Seal the joint where dust passes from a robot vacuum's brush chamber into its removable bin.

The chamber ends in a flat upright face with an opening 72 wide and 13 high, corner radius 3, and a rim 2 mm wide round it. The bin's front is a plain flat wall with a matching opening. It slides straight toward the chamber and is held by a latch. At rest the two faces are 2.6 to 2.8 mm apart, since the bin's wall leans slightly. Pushed fully home, they come within 2.2 mm. The seal stays on the chamber. It may push the bin back with no more than 6 N, or the drawer becomes hard to close. Suction is under 2 kPa. Expect fine dust and a bin taken out every day. There is free space of at least 3 mm round the rim. 50,000 a year.

The gap varies and the closing force is limited, so the seal must be soft and thick, not precise. I use very soft polyurethane foam, about 5 kPa at 25 % squeeze, die-cut from 4 mm sheet.

At a gap of 2.6 to 2.8 mm it stays squeezed by roughly a third, so it still seals where the bin's wall leans away. The frame is 80 x 21 mm outside with a 4 mm web, about 730 mm². Only the part over the 2 mm rim, about 340 mm², is squeezed between the two faces; the rest overhangs the rim with nothing behind it. At rest, at some 6 kPa, that pushes back with 340 x 0.006 = 2.0 N. Pushed fully home, at an estimated 8 kPa, it reaches 2.7 N. Even if the overhang pressed as hard as the rest, it would be 730 x 0.008 = 5.8 N, just inside the 6 N. Both pressures are estimates, so the foam's stiffness has to be checked.

The web is wider than the 2 mm rim, but the extra lies outside it. Stuck on 0.5 mm off centre, the gasket still covers 1.5 mm of the rim on one side, and stands 0.5 mm into the opening on the other. The opening is the full 72 x 13 mm. Its corners have a 1 mm radius, tighter than the mouth's 3 mm, so with the gasket on centre no foam stands in the stream of dust.

The part in CadQuery (millimetres):

```python
"""Dirt gasket."""

import cadquery as cq

MOUTH_X = 36
MOUTH_Z = (25, 38)


DIRT_GASKET = (2 * MOUTH_X + 8, MOUTH_Z[1] - MOUTH_Z[0] + 8, 4, 4)  # width, height, web, thickness


def centred(w, h, r, thickness):
    return cq.Workplane("XY").rect(w, h).extrude(thickness).edges("|Z").fillet(r)


def gasket(width, height, web, thickness):
    return centred(width, height, web + 0.5, thickness).cut(
        centred(width - 2 * web, height - 2 * web, 1, thickness)
    )


result = gasket(*DIRT_GASKET)
```
